This pinion turns the drive wheel of a driverless pallet stacker. It meshes with a 96-tooth spur gear of module 3 and 20° pressure angle at 174 mm centres; the gear's face is 30 mm wide, but only 23 mm over part of its turn. The reducer's shaft is 20 mm thick with a 6 × 6 × 22 mm parallel key that stands 2.5 mm proud; a 26 mm shoulder backs the pinion, and an M8 screw with a 32 mm washer closes the end. Peak torque is 83 N·m in both directions at up to 48 rpm, often reversing under load. Greased, indoors, 150 a year.

The centres fix the tooth count: 2 × 174 / 3 − 96 = 20. That gives a 60 mm pitch circle and a 4.8:1 step.

Peak tooth force is 83 / 0.030 = 2.8 kN. On the gear's narrow 23 mm the root sees about 2,800 / (23 × 3 × 0.32) = 127 MPa. Each pinion tooth comes into mesh more often than a gear tooth and is reversed under load, so I take 42CrMo4 and harden it. The blank is turned, hobbed and broached; the bore is ground last, because hardening moves it.

The face is 31 mm, 1 mm more than the gear's, which covers small errors in height. The keyway runs right through for the broach and is 2.8 mm deep, with 13 mm of steel left up to the tooth roots. Each tooth is cut 0.2 mm thin for backlash, since the centres can't be adjusted.

CAD program (build123d, mm):

```python
"""Steering pinion."""

from functools import cache
from math import acos, cos, pi, radians, sin, tan
from build123d import *

Z = Vector(0, 0, 1)
SIDES = (-1, 1)
MODULE = 3
PINION_TEETH = 20
BACKLASH = 0.2
GEAR_W = 30
PINION_BORE = 20
KEY_W = 6
KEY_DEEP = 2.8


def outline(points):
    """The face inside the points; a third number rounds that corner."""
    corners = []
    for k, p in enumerate(points):
        here = Vector(*p[:2])
        a, b = ((Vector(*points[j % len(points)][:2]) - here).normalized() for j in (k - 1, k + 1))
        if len(p) == 3 and p[2]:
            half = acos(a.dot(b)) / 2
            corners.append((here + a * (p[2] / tan(half)), here + (a + b).normalized() * (p[2] / sin(half) - p[2]), here + b * (p[2] / tan(half))))
        else:
            corners.append((here,))
    edges = []
    for corner, following in zip(corners, corners[1:] + corners[:1]):
        if len(corner) == 3:
            edges.append(Edge.make_three_point_arc(*corner))
        if (corner[-1] - following[0]).length > 1e-6:
            edges.append(Edge.make_line(corner[-1], following[0]))
    face = Face(Wire(edges))
    return face if face.normal_at().Z > 0 else -face


def oblong(x0, x1, y0, y1, r=0):
    return outline([(x0, y0, r), (x1, y0, r), (x1, y1, r), (x0, y1, r)])


def holes(d, spots):
    """Through holes along z."""
    with Locations(*spots):
        Hole(d / 2)


def block(x0, x1, y0, y1, z0, z1, r=0, mode=Mode.ADD):
    """A block whose edges along z are rounded by r."""
    extrude(Pos(0, 0, z0) * oblong(x0, x1, y0, y1, r), z1 - z0, dir=Z, mode=mode)


def gear_face(teeth):
    """A spur gear of 20 degree involute teeth, one of them on +x."""
    pitch_r = MODULE * teeth / 2
    base, tip, root = pitch_r * cos(radians(20)), pitch_r + MODULE, pitch_r - 1.25 * MODULE
    unwound = lambda r: tan(acos(min(base / r, 1))) - acos(min(base / r, 1))
    half = lambda r: (pi * MODULE / 2 - BACKLASH) / (2 * pitch_r) + unwound(pitch_r) - unwound(r)
    radii = [max(base, root) + (tip - max(base, root)) * (k / 5) ** 1.5 for k in range(6)]
    edges = []
    for k in range(teeth):
        at = lambda r, turn: Vector(r * cos(2 * pi * k / teeth + turn), r * sin(2 * pi * k / teeth + turn))
        edges += [Edge.make_spline([at(r, s * half(r)) for r in radii]) for s in SIDES]
        edges += [Edge.make_line(at(root, s * half(root)), at(base, s * half(root))) for s in SIDES if base > root]
        edges.append(Edge.make_three_point_arc(at(tip, -half(tip)), at(tip, 0), at(tip, half(tip))))
        edges.append(Edge.make_three_point_arc(at(root, half(root)), at(root, pi / teeth), at(root, 2 * pi / teeth - half(root))))
    return Face(Wire(edges))


@cache
def make_steering_pinion():
    with BuildPart() as part:
        extrude(gear_face(PINION_TEETH), GEAR_W + 1, dir=Z)
        holes(PINION_BORE, [(0, 0)])
        block(0, PINION_BORE / 2 + KEY_DEEP, -KEY_W / 2, KEY_W / 2, 0, GEAR_W + 1, mode=Mode.SUBTRACT)  # DIN 6885 keyway
    return part.part


result = make_steering_pinion()
```
